Four posts hold up the roof plate of a small drone above its centre plate; that makes 2,000 a year. The faces of the two plates are 27.5 mm apart, and other posts of the frame set the same roof height, so length matters.

An M3 screw comes through each plate into the post's end, with up to 6 mm of its length inside. The roof carries a 175 g battery and a 125 g camera. At full thrust they press with 24 N in all, shared among eight posts, and the craft will also land upside down. Motor leads curl past the posts, and a soft lead holder, which will be made to your diameter, is pushed over one of them. Mass counts: the whole craft may weigh only 450 g. Students take the roof off often.

About 3 N a post is no load for any metal, so mass and thread life decide. Aluminium 6061-T6 gives a post of about 1.1 g; steel would weigh nearly three times as much.

It is turned from 5 mm round bar, which leaves 1 mm of wall around the M3 thread. A plain round outside has no corners to rub the leads, and the soft holder can grip it anywhere. But it gives a spanner no hold, so with both screws dry a tight roof screw can turn the post loose from its lower screw when students undo it. The lower screw therefore goes in with medium-strength threadlocker, and the roof screw without. To replace a bent post, one grips it with pliers while a key holds the lower screw. The faced length is 27.5 mm.

Each end is tapped 8 mm deep, 2 mm more than the screw uses, so the screw clamps the plate before it runs out of thread. The drill goes 2 mm deeper for the tap's lead, and 7.5 mm stays solid in the middle. Both ends have 0.3 mm chamfers. Black anodising protects the surface.

The part in FreeCAD (millimetres):

```python
"""Short standoff. Its lower screw goes in with medium-strength threadlocker, its roof screw without."""

import FreeCAD as App
import Part
from FreeCAD import Vector

ARM_T = 5.5
PLATE_T = 2
POST_D, POST_LONG, POST_THREAD = 5, 35, 8
POST_SHORT = POST_LONG - ARM_T - PLATE_T
EDGE = 0.3  # lead-in chamfer
length = POST_SHORT

post = Part.makeCylinder(POST_D / 2, length)
post = post.makeChamfer(EDGE, [e for e in post.Edges if isinstance(e.Curve, Part.Circle)])
for end, inward in ((Vector(0, 0, length), Vector(0, 0, -1)), (Vector(0, 0, 0), Vector(0, 0, 1))):
    post = post.cut(Part.makeCylinder(1.5, POST_THREAD, end, inward))  # M3
    post = post.cut(Part.makeCylinder(1.25, POST_THREAD + 2, end, inward))

result = post
Part.show(result)
```
